Design the loose half of a small cable clamp under a pipe robot; 20 a year. It presses the tail of a 4 mm data cable up against a fixed half, and must hold 15 N along the cable without crushing it. From the cable's axis, the fixed half has a flat face 0.5 mm up, 14 mm long, with half of a 3.7 mm groove in it. Beside the cable, from 13.8 to 18 mm out, it steps back to a ledge 2.5 mm up. An M4 bolt comes from below, 7 mm from the axis on the ledge's side, and screws into the deck above. On the other side a wall stands 6 mm from the axis. The place is dusty, and the cable gets changed now and then.

If the two halves met face to face, the bolt would squeeze them and not the cable. So this one stops 1 mm short of the fixed half and stands on two things only: the cable, and a 4 mm wide heel on the ledge. The bolt lies between them, 7 mm from the cable and 9 mm from the heel's middle, so the cable gets 9/16 of its force. Holding 15 N at a friction of 0.2 on two sides takes 38 N of squeeze, or about 67 N in the bolt, which is a light turn of the screwdriver.

With the heel down, the two half grooves make 3.7 mm round a 4 mm jacket. Two ribs bite 0.2 mm deeper, and both ends flare so that no edge cuts in. The heel is no stop, though: a harder turn tips the cap about it, and squeezes the cable by some 0.7 mm more before the halves meet. So the bolt is turned only until the gap is an even 1 mm, and no further. Whether the jacket then presses back with the 38 N depends on how soft it is, so a clamped piece of the cable must first be pulled with 15 N. If it slips, this half needs higher ribs.

The body is 23 x 14 mm and 6.5 mm thick under the gap. It is printed solid in PETG on its back, with groove and heel facing up.

CAD program (FreeCAD, mm):

```python
"""Tether clamp cap. It stands on its heel and on the tether, clear of the upper half, so that its bolt squeezes the jacket.
The tether is the brief's data cable. Its axis runs along y at x = 14, z = -7, and the clamp's middle is y = 25. The deck's underside is z = 0, with z up."""

import FreeCAD as App
import Part
from FreeCAD import Vector

M4_CLEAR = 4.5
TETHER_D = 4
TAIL_DROP = 7
POST_D = 24
WRAP_R = (POST_D + TETHER_D) / 2
CLAMP_X = (9, 32)
CLAMP_Y = 25
CLAMP_L = 14
CLAMP_H = 14
CLAMP_BOLT_X = 21
CLAMP_GAP, CLAMP_SQUEEZE, CLAMP_RIB, HEEL_W, HEEL_DROP = 1, 0.3, 0.2, 4, 4.5
REAR = Vector(0, 1, 0)


def block(x, y, z):
    """A box between the given limits."""
    return Part.makeBox(x[1] - x[0], y[1] - y[0], z[1] - z[0], Vector(x[0], y[0], z[0]))


def tail_groove():
    """The groove for the tether's tail, as a solid to cut away: two ribs bite the jacket, and both mouths flare."""
    grip = (TETHER_D - CLAMP_SQUEEZE) / 2
    half = [(grip, 1.5), (grip - CLAMP_RIB, 2.1), (grip - CLAMP_RIB, 2.9), (grip, 3.5), (grip, CLAMP_L / 2 - 2), (grip + 0.7, CLAMP_L / 2), (0, CLAMP_L / 2)]
    profile = [(r, -y) for r, y in reversed(half)] + half
    points = [Vector(WRAP_R + r, CLAMP_Y + y, -TAIL_DROP) for r, y in profile]
    groove = Part.Face(Part.makePolygon(points + points[:1]))
    return groove.revolve(Vector(WRAP_R, 0, -TAIL_DROP), REAR, 360)


CLAMP_ENDS = (CLAMP_Y - CLAMP_L / 2, CLAMP_Y + CLAMP_L / 2)

cap = block(CLAMP_X, CLAMP_ENDS, (-CLAMP_H, -TAIL_DROP - CLAMP_GAP / 2))
heel = block((CLAMP_X[1] - HEEL_W, CLAMP_X[1]), CLAMP_ENDS, (-CLAMP_H, -HEEL_DROP))
cap = cap.fuse(heel).removeSplitter()
cap = cap.makeChamfer(0.5, [e for e in cap.Edges if abs(e.CenterOfMass.z + CLAMP_H) < 0.01])
cap = cap.cut(tail_groove())
cap = cap.cut(Part.makeCylinder(M4_CLEAR / 2, CLAMP_H + 1, Vector(CLAMP_BOLT_X, CLAMP_Y, -CLAMP_H - 1)))

result = cap
Part.show(result)
```
